The base carries a stereo microscope and houses its electronics. Datum: optical axis x = y = 0, y rearward, z from the bench. The deck lies at z = 60.

- Glass plate, 60 x 2.9 mm: flush, on the axis, lit from below, lifted out by hand.
- Clip posts, M3: (±29, 41.5).
- Arm: M4 screws from inside at (±10.2, 94) and (±10.2, 115), 10 mm wire bush at (0, 105). It carries 9.3 N 123 mm ahead of its foot's centre, and 2.9 N 192 mm ahead.
- Snap-in rocker, 13 x 19.2 mm, 1.2 mm panel: (-27.5, 97.5).
- M7 selector: (33.5, 100.5). Its four positions are 30 degrees apart, centred on the front, and need marks.
- Rear wall, z = 30: M8 jack at x = 44, M7 dimmer at x = -44.
- Selector and dimmer each have a locating tab, 1.2 x 2.4 mm, 7.8 mm from the axis toward +x.
- Driver board, M4 screws: (±35, 67.5).
- Bottom plate, 1 mm, from z = 5: M3 screws at (±55, 0) and (±66.5, 88). Under it are four feet, 13 mm wide, at (±41.5, -35.5) and (±64.5, 106.3).

Room: 170 x 260 mm. Indoors; 10,000 a year.

This is a hollow shell with many fixing points, needed 10,000 times a year, so I die-cast it in A380 aluminium and paint it. Milling would start from a block of about 149 x 184 x 55 mm, or 4 kg, and turn most of it into chips.

Walls are 2.5 mm thick and the sides have 1.5 degrees of draft. The arm brings 9.3 x 123 + 2.9 x 192 = 1,700 N mm into the deck. A pad makes the deck 6 mm thick there, and two ribs run along it. The clip posts also get 6 mm of metal, because 2.5 mm would hold only five turns of M3 thread. Around the rocker the deck is thinned to 1.2 mm for its barbs.

The plate's seat is milled after casting, 60.4 mm wide and 2.9 mm deep. A 54 mm opening passes the light and leaves a ledge 3.2 mm wide. At the rear this ledge is sunk another 1.7 mm, so a finger pressing there tips the plate's front edge up.

CAD program (CadQuery, mm):

```python
"""Base."""

import cadquery as cq
from math import atan2, cos, degrees, radians, sin, sqrt, tan

SIDES = (1, -1)  # right, left
WALL = 2.5
CLEAR = {2: 2.4, 2.5: 2.9, 3: 3.4, 4: 4.5}
PITCH = {1.6: 0.35, 2: 0.4, 2.5: 0.45, 3: 0.5, 4: 0.7}
FOOT_H = 5
DECK_Z = 60
FEET = [(s * x, y) for x, y in ((41.5, -35.5), (64.5, 106.3)) for s in SIDES]
BASE_FRONT, BASE_REAR, REAR_FLAT, BASE_DRAFT = -58.5, 125, 25, 1.5
BASE_SIDE = [(49.8, -40.5), (70, 45), (74.5, 114)]
DECK_HALF, DOME_Y, DOME_FLAT, DOME_R, DOME_SLOPE = 48, 40, 51, 55, 27
SHOULDERS = [(-50, (42, 39), (49, 34), (54, 25)), (-15, (42, 54.5), (54, 46.5), (62, 31)), (20, (42, 58), (59, 50), (70, 33)),
             (70, (42, 57), (62, 51.5), (76, 35)), (130, (42, 54), (63, 50.5), (77, 35))]
STAGE_T = 2.9
STAGE_SEAT = 60.4
STAGE_HOLE = 54
STAGE_RIM = 66
TIP_ARC, TIP_W, TIP_DEPTH = (50, 130), 12, 1.7  # the ledge is sunk at the rear: pressed there, the plate lifts its front edge
TIP_R = (STAGE_SEAT - TIP_W) / 2 - 0.05
PAD_Z = 54  # underside of the pads below the deck
PLATE_T = 1
PLATE_SCREWS = [(s * x, y) for x, y in ((55, 0), (66.5, 88)) for s in SIDES]
POSTS = [(s * 29, 41.5) for s in SIDES]
BOARD_Y = 67.5
BOARD_SCREWS = [(s * 35, BOARD_Y) for s in SIDES]
ROCKER_AT = (-27.5, 97.5)
ROCKER_CUT = (13.1, 19.3)
ROCKER_PANEL, ROCKER_ROOM = 1.2, (17, 24)  # the deck is thinned for its barbs
SELECTOR_AT, CLICKS, TICK_R, TICK_W, TICK_DEPTH = (33.5, 100.5), (-45, -15, 15, 45), (14, 17), 0.6, 0.3
REAR_X, REAR_Z, JACK_HOLE, CONTROL_HOLE = 44, 30, 8.2, 7.2
REAR_SLANT = atan2(BASE_REAR - BASE_SIDE[2][1], BASE_SIDE[2][0] - REAR_FLAT)
INLET, DIMMER = [cq.Location((s * REAR_X, BASE_REAR - (REAR_X - REAR_FLAT) * tan(REAR_SLANT), FOOT_H))
                 * cq.Location((0, 0, 0), (0, 0, 1), -s * degrees(REAR_SLANT))
                 * cq.Location((0, 0, 0), (1, 0, 0), BASE_DRAFT - 90)
                 * cq.Location((0, FOOT_H - REAR_Z, 0)) for s in SIDES]
WIRE_AT, WIRE_HOLE = (0, 105), 10
DECK = cq.Location((0, 0, DECK_Z))
SELECTOR = cq.Location((*SELECTOR_AT, DECK_Z))
PEG = (7.8, 0)  # a control's locating tab
ARM_SCREWS = [(s * 10.2, y) for y in (94, 115) for s in SIDES]


def slope(angle):
    return tan(radians(angle))


def polar(r, angle):
    return r * cos(radians(angle)), r * sin(radians(angle))


def cone(r1, r2, height, x, y, z):
    """A cone that stands on (x, y, z)."""
    return cq.Workplane(obj=cq.Solid.makeCone(r1, r2, height, cq.Vector(x, y, z)))


def rounded(width, height, radius):
    return cq.Sketch().rect(width, height).vertices().fillet(radius)


def tapped(x, y, z, m, depth):
    """A tapped hole, drilled up from z; it stands at its major diameter."""
    d, drilled = m - PITCH[m], depth + 1.6 * PITCH[m]
    return (
        cq.Workplane("XZ", origin=(x, y, z))
        .polyline([(0, 0), (m / 2, 0), (m / 2, depth), (d / 2, depth), (d / 2, drilled), (0, drilled + 0.3 * d)])
        .close()
        .revolve(360, (0, 0, 0), (0, 1, 0))
    )


def through(at, points, d, depth):
    """Drills down from each point, as seen along the z of at."""
    return cq.Workplane(cq.Plane(at)).pushPoints(points).circle(d / 2).extrude(-depth)


def posts(points, z, height, d, toward, reach, draft, web=None):
    """Drafted screw bosses that end at z, each tied by a web to the wall that lies away from toward."""
    bosses = []
    for x, y in points:
        sections = []
        for rise in (0, height):
            grow = rise * slope(draft)
            r = d / 2 + grow
            plane = cq.Workplane(cq.Plane((x, y, z + rise), (x - toward[0], y - toward[1], 0), (0, 0, 1)))
            if web:
                half = web / 2 + grow
                start = sqrt(r**2 - half**2)
                section = (
                    plane.moveTo(start, half)
                    .threePointArc((-r, 0), (start, -half))
                    .lineTo(reach + grow, -half)
                    .lineTo(reach + grow, half)
                    .close()
                )
            else:
                section = plane.center(reach / 2, 0).slot2D(reach + 2 * r, 2 * r)
            sections.append(section.val())
        bosses.append(cq.Solid.makeLoft(sections))
    return cq.Workplane(obj=cq.Compound.makeCompound(bosses))


def base_plan(inset):
    (x0, y0), (x1, y1), (x2, y2) = BASE_SIDE
    plan = (
        cq.Workplane(origin=(0, 0, FOOT_H))
        .moveTo(-x0, y0)
        .threePointArc((0, BASE_FRONT), (x0, y0))
        .threePointArc((x1, y1), (x2, y2))
        .lineTo(REAR_FLAT, BASE_REAR)
        .lineTo(-REAR_FLAT, BASE_REAR)
        .lineTo(-x2, y2)
        .threePointArc((-x1, y1), (-x0, y0))
        .close()
        .val()
    )
    for y, radius in ((BASE_REAR, 60), (y2, 7), (y0, 5.5)):
        plan = plan.fillet2D(radius, [v for v in plan.Vertices() if abs(v.Y - y) < 0.01])
    if inset:
        plan = plan.offset2D(-inset)[0]
    return cq.Workplane(origin=(0, 0, FOOT_H)).add(plan).toPending()


def base_body(inset):
    """The base's outer form, or with inset the room in it: a deck that falls to the front, between two round shoulders."""
    top = DECK_Z - inset
    walls = base_plan(inset).extrude(top - FOOT_H, taper=BASE_DRAFT)

    sections = []
    for y, *arc in SHOULDERS:
        (x0, z0), middle, (x2, z2) = [(x - inset * dx, z - inset * dz) for (x, z), (dx, dz) in zip(arc, ((0.2, 1.1), (0.65, 0.9), (1, 0.4)))]
        sections.append(
            cq.Workplane("XZ", origin=(0, y, 0))
            .moveTo(x0, z0)
            .threePointArc(middle, (x2, z2))
            .lineTo(x2, 0)
            .lineTo(x0, 0)
            .close()
            .val()
        )
    shoulder = cq.Workplane(obj=cq.Solid.makeLoft(sections)).intersect(walls)
    if not inset:
        shoulder = (
            shoulder.edges()
            .filter(lambda e: e.BoundingBox().zmin > 10 and e.positionAt(0.5).x > x0 + 0.5)
            .fillet(3)
        )

    def bow(angle):
        x, z = polar(DOME_R - inset, angle)
        return x - DOME_FLAT, z + DECK_Z - DOME_R

    x, z = bow(90 + DOME_SLOPE)
    dx, dz = polar(50, DOME_SLOPE)
    body = (
        cq.Workplane("XZ", origin=(0, DOME_Y, 0))
        .moveTo(0, 0)
        .lineTo(0, top)
        .lineTo(-DOME_FLAT, top)
        .threePointArc(bow(90 + DOME_SLOPE / 2), (x, z))
        .lineTo(x - dx, z - dz)
        .lineTo(x - dx, 0)
        .close()
        .revolve(180, (0, 0, 0), (0, 1, 0))
    )
    body = body.union(cq.Workplane(origin=(0, DOME_Y, 0)).box(2 * DOME_FLAT, 100, top, centered=(True, False, False)))
    low, high = [DECK_HALF - inset + (DECK_Z - z) * slope(4) for z in (-10, DECK_Z + 10)]
    sides = (
        cq.Workplane("XZ", origin=(0, 200, 0))
        .polyline([(-low, -10), (low, -10), (high, DECK_Z + 10), (-high, DECK_Z + 10)])
        .close()
        .extrude(400)
    )
    body = body.intersect(sides).intersect(walls)
    if not inset:
        body = (
            body.edges()
            .filter(lambda e: e.BoundingBox().zmin > 30 and (abs(e.positionAt(0.5).x) > 1 or abs(e.positionAt(0.5).y) > 50))
            .fillet(2)
        )
    return body.union(shoulder).union(shoulder.mirror("YZ"))


cast = False

room = base_body(WALL).cut(cone(STAGE_RIM / 2, STAGE_RIM / 2 + 1, 5, 0, 0, PAD_Z))
for x, y in POSTS + BOARD_SCREWS:
    room = room.cut(cone(4.5, 5, 5, x, y, PAD_Z))
# pad and ribs under the arm
grow = 5 * slope(3)
room = room.cut(
    cq.Workplane(origin=(0, 104, PAD_Z))
    .placeSketch(rounded(32, 30, 3), rounded(32 + 2 * grow, 30 + 2 * grow, 3 + grow).moved(cq.Location((0, 0, 5))))
    .loft()
)
for s in SIDES:
    room = room.cut(
        cq.Workplane(origin=(s * 12, 80, PAD_Z))
        .rect(2.5, 110)
        .workplane(offset=5)
        .rect(2.5 + 2 * grow, 110 + 2 * grow)
        .loft()
    )
room = room.cut(posts(PLATE_SCREWS, FOOT_H + PLATE_T, 50, 6, (0, 50), 8, draft=0.6))
room = room.cut(posts(FEET, FOOT_H + PLATE_T, 50, 5, (0, 50), 14, web=2, draft=0.6))  # these carry the plate above its feet

base = base_body(0).union(cone(STAGE_RIM / 2 + 2.5, STAGE_RIM / 2, DECK_Z - 49, 0, 0, 49)).cut(room)
base = base.cut(
    cq.Workplane(origin=(*ROCKER_AT, DECK_Z - WALL))
    .placeSketch(rounded(*ROCKER_ROOM, 2))
    .extrude(WALL - ROCKER_PANEL, taper=10)
)
base = base.cut(cone(STAGE_HOLE / 2 - 0.3, STAGE_HOLE / 2, DECK_Z - PAD_Z, 0, 0, PAD_Z))
base = base.cut(cq.Workplane(origin=(*ROCKER_AT, DECK_Z)).rect(*ROCKER_CUT).extrude(-WALL))
base = base.cut(
    cq.Workplane(origin=(*SELECTOR_AT, DECK_Z))
    .polarArray(sum(TICK_R) / 2, CLICKS[0] - 90, CLICKS[-1] - CLICKS[0], len(CLICKS))
    .rect(TICK_R[1] - TICK_R[0], TICK_W)
    .extrude(-TICK_DEPTH)
)
if not cast:
    base = base.cut(through(DECK, [(0, 0)], STAGE_SEAT, STAGE_T))
    inner, outer = TIP_R - TIP_W / 2, TIP_R + TIP_W / 2
    base = base.cut(
        cq.Workplane(origin=(0, 0, DECK_Z - STAGE_T))
        .moveTo(*polar(outer, TIP_ARC[0]))
        .threePointArc(polar(outer, sum(TIP_ARC) / 2), polar(outer, TIP_ARC[1]))
        .tangentArcPoint(polar(inner, TIP_ARC[1]), relative=False)
        .tangentArcPoint(polar(inner, TIP_ARC[0]), relative=False)
        .tangentArcPoint(polar(outer, TIP_ARC[0]), relative=False)
        .close()
        .extrude(-TIP_DEPTH)
    )
    for points, d in ((POSTS, 3), (ARM_SCREWS + BOARD_SCREWS, CLEAR[4]), ([SELECTOR_AT], CONTROL_HOLE), ([WIRE_AT], WIRE_HOLE)):
        base = base.cut(through(DECK, points, d, DECK_Z - PAD_Z))
    for x, y in BOARD_SCREWS:
        base = base.cut(cone(2, 3.9, 1.9, x, y, DECK_Z - 1.9))
    for x, y in PLATE_SCREWS:
        base = base.cut(tapped(x, y, FOOT_H + PLATE_T, 3, 8))
    for at, d in ((INLET, JACK_HOLE), (DIMMER, CONTROL_HOLE)):
        base = base.cut(through(at * cq.Location((0, 0, 1)), [(0, 0)], d, WALL + 2))
    for at in (SELECTOR, DIMMER):
        base = base.cut(through(at * cq.Location((0, 0, 1)), [PEG], 3, WALL + 2))

result = base
```
